A folding propeller blade swings on this pivot. From the bottom up, the stack is:

- the blade holder, 6 mm thick;
- a gap of 7.6 mm, with the 6 mm blade root, two 0.5 mm plastic washers and a wave washer;
- a cap, 2.5 mm thick.

Holder, blade and cap all have 8.0 mm holes. The spinning motor lies 2 mm below the holder. At 6,000 rpm the blade pulls sideways with 1.8 kN. It must still fold by hand, with friction set by the wave washer alone, however tightly the pivot is fastened. The pivot must not work upward out of the holder, and must keep the cap's end from lifting. It flies in rain. Each drone takes 12, so 360 a year.

Tightening must not reach the blade, so the pivot is a spacer as well as a pin. It is 16.2 mm long under its flange, 0.1 mm more than the stack. An M5 screw in its upper end seats on the bush, and its head only keeps the cap from lifting.

The bush is turned from 303 stainless, which cuts freely and stands rain. The lowest 5.5 mm is 8.03 mm across and is pressed into the holder. The rest is 7.92 mm, so the blade turns freely. An 11 mm flange, 1.2 mm thick, stops it from below and stays 0.8 mm clear of the motor.

Holder and cap share the blade's pull. At the threaded section the harder-worked plane sees about 990 N / 29.6 mm² = 33 MPa in shear. Taken as a point load, the pull bends the bush with 5.3 N m / 41 mm³ = 129 MPa, which the steel bears.

The part in CadQuery (millimetres):

```python
"""Pivot bush. Pressed up through the holder, it runs through blade and cap, and takes the blade's pull in double shear.
The screw is tightened on its end; only the wave washer presses the blade.
Drawn upside down: the flange is on top, and its face against the holder lies at z = 0."""

import cadquery as cq

PITCH = {3: 0.5, 4: 0.7, 5: 0.8}
TAP_DEPTH = {3: 8, 4: 11, 5: 12}
BUSH_EDGE = 0.3
HOLDER_T = 6
HOLDER_CAP_T = 2.5
ROOT_T = 6
BUSH_D = 8
WASHER_T = 0.5
WAVE_GAP = 0.6
BLOCK_H = ROOT_T + 2 * WASHER_T + WAVE_GAP
BUSH_SEAT, BUSH_SEAT_L, BUSH_OUTSIDE, BUSH_FLANGE, BUSH_FLANGE_T, BUSH_PROUD = BUSH_D + 0.03, HOLDER_T - 0.5, BUSH_D - 0.08, 11, 1.2, 0.1
BUSH_L = HOLDER_T + BLOCK_H + HOLDER_CAP_T + BUSH_PROUD


def tapped(d, depth, drilled):
    """What a tapped hole takes away, from z = 0 downward: the thread, and the drilled core, which here goes right through."""
    thread = cq.Workplane("XY").circle(d / 2).extrude(-depth)
    core = cq.Workplane("XY").circle((d - PITCH[d]) / 2).extrude(-drilled)
    return thread.union(core)


bush = (
    cq.Workplane("XY")
    .circle(BUSH_FLANGE / 2)
    .extrude(BUSH_FLANGE_T)
    .union(cq.Workplane("XY").circle(BUSH_OUTSIDE / 2).extrude(-BUSH_L))
    .faces("<Z or >Z")
    .edges()
    .chamfer(BUSH_EDGE)
    .union(cq.Workplane("XY").circle(BUSH_SEAT / 2).extrude(-BUSH_SEAT_L))
    .cut(
        tapped(5, TAP_DEPTH[5], BUSH_L + BUSH_FLANGE_T)
        .rotate((0, 0, 0), (1, 0, 0), 180)
        .translate((0, 0, -BUSH_L))
    )
)

result = bush
```
